The right-hand side of a tall kitchen cupboard holds up its level boards and closes the back's edge. Measure from the foot, the front edge and the outer face.

- Pine boards 20 thick have their upper faces at 30, 845 and 1,980 mm; boards 16 thick at 500, 1,220 and 1,575. The thicker ones start 6 behind the front edge, the thinner ones 7.5. All run back to 421, have their grain left to right, and end 12 from the outer face.
- The front edge stands 6 deep in a rebate 20.5 wide in the face frame.
- Back boards 13 thick lie flush with the rear edge, 434 from the front, and end 7.5 from the outer face.
- Two 4 mm wood screws enter from outside, 25 from the rear edge, at 17 and 1,970.

The cupboard is 1,990 high. Each board brings up to 125 N. The air swings between damp and dry. We need 120 a year.

Pine, 20 thick, fits the frame's rebate and matches the thicker boards it carries. Three boards are edge-glued with the grain upright. The side's width then runs front to back, like that of the level boards, so they swell together and can be glued.

Each board sits in a housing 8 deep, which leaves 12 of wood outside it. The bearing stress is only 125 / (8 × 415) = 0.04 MPa. The housings are 0.2 wider than the boards, for glue. They run out at both edges so that the router passes straight through, and the face frame's rebate hides their front ends.

For the back I cut a rebate 13 x 13 over the full height. It leaves 7 outside, so the back boards have 0.5 of play, and it bares a ledge wide enough to nail into. Housings and rebate are all cut from the inner face. Two 2.7 mm pilots go right through for the wood screws.

The model, in CadQuery:

```python
"""Side right, lying on its outer face.

x runs up from the foot, y back from the front edge, z in from the outer face.
"""

import cadquery as cq

HEIGHT = 1990
DEPTH = 450
BOARD = 20  # sides, top, divider and bottom
SHELF = 16
BOTTOM_Z, DIVIDER_Z = 30, 845  # upper faces
TOP_Z = HEIGHT - 10
SHELF_ZS = (500, 1220, 1575)
HOUSING = 8  # depth of the sides' cross grooves
FIT = 0.2
BACK = 13
BACK_REBATE = 13  # wide enough to nail into
FRAME = 22
LAP = 6  # the sides stand in a rebate in the stiles
SLIDE_Y, SLIDE_ZS = DEPTH - 25, (17, HEIGHT - 20)
PAN_PILOT = 2.7
SIDE_W = DEPTH - FRAME + LAP
HOUSINGS = [(z, BOARD) for z in (BOTTOM_Z, DIVIDER_Z, TOP_Z)] + [(z, SHELF) for z in SHELF_ZS]

side = cq.Workplane("XY").box(HEIGHT, SIDE_W, BOARD, centered=False)
for z, thick in HOUSINGS:
    side = side.cut(
        cq.Workplane("XY", origin=(z - thick, 0, BOARD - HOUSING))
        .box(thick + FIT, SIDE_W, HOUSING, centered=False)
    )
side = side.cut(
    cq.Workplane("XY", origin=(0, SIDE_W - BACK, BOARD - BACK_REBATE))
    .box(HEIGHT, BACK, BACK_REBATE, centered=False)
)
side = side.cut(
    cq.Workplane("XY")
    .pushPoints([(z, SLIDE_Y - FRAME + LAP) for z in SLIDE_ZS])
    .circle(PAN_PILOT / 2)
    .extrude(BOARD)
)

result = side
```
